This part joins two steel sleeves into the trailing arm of a robot's sprung drive wheel. One sleeve holds the wheel hub, which turns freely in it; the other is keyed to a pivot shaft.

- Hub sleeve: 86 mm outside, 45 mm long. Its inner end is the datum; distances count outward, toward the wheel.
- Pivot sleeve: 42 mm outside, parallel, 140 mm from the hub's axis. It spans from -51 to +17 mm.
- Screw heads on the hub, on a 100 mm circle, reach to +3.9 mm and turn past the arm. A fixed wall stands at +19 mm, with an upright slot, 112 mm wide about the hub's axis with the arm level, through which the hub sleeve passes over its whole swing.
- The arm swings 6 degrees one way and 21 the other.
- Loads: 330 N up or down at the hub's axis, with a twist of 50 N m about the arm's length.
- Outdoors, in spray. 240 a year.

Twist decides the thickness, since a flat plate is weak in torsion. The plate is 9.5 mm S235, laser-cut and welded to both sleeves. Between them it is about 70 mm wide at its narrow end, so 50 N m gives roughly 3 × 50,000 / (70 × 9.5²) = 24 MPa of shear. Bending across that width adds little.

The outline is two discs, of 53 and 31 mm radius, joined by tangents. That leaves a rim of nearly 10 mm round each sleeve for the weld. The holes are 86.3 and 42.3 mm, so the sleeves slip in and a welding jig, not the cut edge, sets the 140 mm.

The plate lies from 5.4 to 14.9 mm outward of the datum. It passes the turning screw heads by 1.5 mm and the wall by 4 mm. The hub sleeve is welded on the plate's outer face only: the 10 mm heads run 2 mm from that sleeve, and a 5 mm fillet on the inner face would foul them. On the outer face the fillet reaches to +19.9 mm, into the wall's slot. The slot leaves 13 mm on each side of the sleeve, of which the swing takes 140 × (1 - cos 21°) = 9.3 mm and the fillet, at the wall, 0.9 mm; 2.8 mm stay clear. The pivot sleeve stands only 2 mm proud of the outer face, so it is welded on the inner one. Being flat and symmetrical, it serves left and right. After welding, the arm is painted against the spray, with the sleeves' bores, both ends of the hub sleeve and the inner end of the pivot sleeve masked, since paint there would take up the running play.

The model, in CadQuery:

```python
"""Swing arm. Flat, about the hub's axis, with x forward to the pivot and z outward; z = 0 is its inner face, 5.4 mm outward of the datum."""

import math
import cadquery as cq

PLATE_T = 9.53
PIVOT_Y = 140
BOSS_D = 42
HUB_BOSS_D = 86


def polar(r, angle):
    return r * math.cos(math.radians(angle)), r * math.sin(math.radians(angle))


def lever(big, reach, small):
    """A disc about the origin, joined by tangents to a smaller one at that reach along x."""
    turn = math.degrees(math.acos((big - small) / reach))
    (a, b), (c, d) = polar(big, turn), polar(small, turn)
    return (
        cq.Workplane("XY")
        .moveTo(a, b)
        .threePointArc((-big, 0), (a, -b))
        .lineTo(reach + c, -d)
        .threePointArc((reach + small, 0), (reach + c, d))
        .close()
    )


arm = (
    lever(HUB_BOSS_D / 2 + 10, PIVOT_Y, BOSS_D / 2 + 10)
    .moveTo(0, 0)
    .circle(HUB_BOSS_D / 2 + 0.15)
    .moveTo(PIVOT_Y, 0)
    .circle(BOSS_D / 2 + 0.15)
    .extrude(PLATE_T)
)

result = arm
```
